Needed: the fixed end stop for a slewing column, 120 a year. Heights are from the floor, radii from the slew axis.

- It stands on a fixed drum, Ø640, whose wall is free from 90 to 310 high; an air inlet sits below.
- A skirt, Ø700, turns above the drum from 300 to 440 high. The screw heads of its hatch cover reach out to radius 355, from 341 to 387 high. A bracket sweeps over at 432, out to radius 418.
- A striker on the column, 405 to 440 high and out to radius 388, arrives from either side.
- On each side the post carries a buffer, Ø40, with an M10 stud 12 long, at radius 375 and height 408.
- A buffer takes 65 J in about half its 40 mm length. In a faster crash the post may bend but must stay on.
- A sensor flag is held by two M6 screws on an upright face at radius 435, at heights 376 and 408.

Both buffers sit at one point and face opposite ways, so one plate on edge can carry them. I cut it by plasma from 30 mm S235. A single M10 thread goes right through and takes both 12 mm studs with 6 mm between them.

The foot lies against the drum from 170 to 285 mm high. From there the post cranks outward and rises at radius 360 to 435 mm, which leaves 10 mm to the skirt and 5 mm to the screw heads on its cover. Its top at 426 mm passes 6 mm under the bracket.

The weakest section runs from the inner corner square to the outer slant and is 57 × 30 mm. The blow bends it with a lever of 114 mm and twists it with one of 77 mm, so at the 225 MPa of S235 this thick it starts to yield at about 13 kN. Stopping 65 J in 20 mm takes 3.3 kN on average, so even a peak of three times that leaves the post straight. The outer edge is tapped M6, 18 mm deep, for the flag.

The part in FreeCAD (millimetres):

```python
"""Stop post, drawn lying flat: x is the radius from the slew axis, y the height from the floor, z runs through the plate."""

import FreeCAD as App
import Part
from FreeCAD import Vector

DRUM_D = 640
POST_T = 30
POST_BUFFER, SLEW_BUFFER = (375, 408), (40, 40, 10, 12)  # radius and height; diameter, length, stud and its length
SKIRT_Z = 300
POST_FROM, POST_TO, POST_FOOT_Z, POST_KNEE, POST_TOP = 360, 435, 170, 285, 426
POST = [(DRUM_D / 2, POST_FOOT_Z), (POST_FROM, POST_FOOT_Z), (POST_TO, SKIRT_Z), (POST_TO, POST_TOP), (POST_FROM, POST_TOP), (POST_FROM, POST_KNEE), (DRUM_D / 2, POST_KNEE)]  # radius and height
HOME_SCREWS = [(0, 376), (0, 408)]
HOME_TAP = 18


def holes(part, face, points, d, depth):
    """Holes from a face of the part in work."""
    down = face.Rotation.multVec(Vector(0, 0, -1))
    return part.cut([Part.makeCylinder(d / 2, depth, face.multVec(Vector(x, y, 0)), down) for x, y in points])


def rods(z0, z1, points, d):
    """Cylinders along z, from z0 to z1."""
    return [Part.makeCylinder(d / 2, abs(z1 - z0), Vector(x, y, min(z0, z1))) for x, y in points]


def bores(part, z0, z1, points, d):
    return part.cut(rods(z0, z1, points, d))


def flat_piece(outline, t):
    wire = Part.makePolygon([Vector(x, y, 0) for x, y in outline + outline[:1]])
    return Part.Face(wire).extrude(Vector(0, 0, t))


POST_EDGE = App.Placement(Vector(POST_TO, 0, POST_T / 2), App.Rotation(Vector(0, 1, 0), 90))

piece = flat_piece(POST, POST_T)
piece = bores(piece, 0, POST_T, [POST_BUFFER], SLEW_BUFFER[2])
piece = holes(piece, POST_EDGE, HOME_SCREWS, 6, HOME_TAP)

result = piece
Part.show(result)
```
